- Anchors a cable in a motor's plastic outlet, so that pull, push and twist by hand don't reach the leads
- Datum: the cable's axis
- On the cable: a crimped brass ferrule, hexagon 7 across flats and 2.6 long, one corner down, between round ends 8 across
- In the outlet: a slot open from below, 9.9 wide and 2.8 along the cable at its mouth, narrowing by 0.6° a side; its roof is at least 4.1 above the axis
- A rubber gasket shuts the slot 4.6 to 4.9 below the axis, depending on the outlet
- Pushed in by hand, without tools; up to about 100 °C
- 100,000 a year, two in each motor

Since the slot opens only from below and the cable is already in place, the lock is a fork that slides up astride the hexagon. It is 2.5 mm thick, so it drops between the ferrule's round ends with 0.1 mm to spare, and their faces bear on it under pull or push. The fork's gap is 7.05 mm with a V at the bottom, which fits the hexagon and stops twist.

At 9.6 mm wide it has legs of nearly 1.3 mm, backed by the slot's walls. Small chamfers at the tips lead it in. The gasket keeps it from dropping out, so it needs no snap. Where the gasket lies only 4.6 mm below the axis, the foot presses 0.1 mm into the rubber, which gives way. Until the outlet sits on its gasket the lock is loose, so a dab of grease holds its 0.1 g while the outlet is turned over.

It is moulded lying flat in PA6-GF30, gated at the foot so that the glass fibres run up both legs.

The part in CadQuery (millimetres):

```python
"""Cable lock. A fork that fits the ferrule's hexagon. The ferrule's round ends bear on its faces, so it takes pull, push and twist."""

from math import cos, radians, tan
import cadquery as cq

LEAD_IN = 0.3
FERRULE_AF = 7
LOCK_W, LOCK_L, LOCK_FOOT, LOCK_HEAD, LOCK_PLAY = 9.6, 2.5, 4.7, 2.7, 0.05  # foot and head: below and above the cable's axis

gap = (FERRULE_AF + LOCK_PLAY) / 2
half = [(LOCK_W / 2, -LOCK_FOOT), (LOCK_W / 2, LOCK_HEAD - 0.8), (LOCK_W / 2 - LEAD_IN, LOCK_HEAD),
        (gap + LEAD_IN, LOCK_HEAD), (gap, LOCK_HEAD - 0.6), (gap, -gap * tan(radians(30))), (0, -gap / cos(radians(30)))]
lock = (
    cq.Workplane("XY")
    .polyline(half + [(-x, y) for x, y in half[-2::-1]])
    .close()
    .extrude(LOCK_L)
    .edges("|Z")
    .edges("<Y")
    .fillet(0.3)
)

result = lock
```
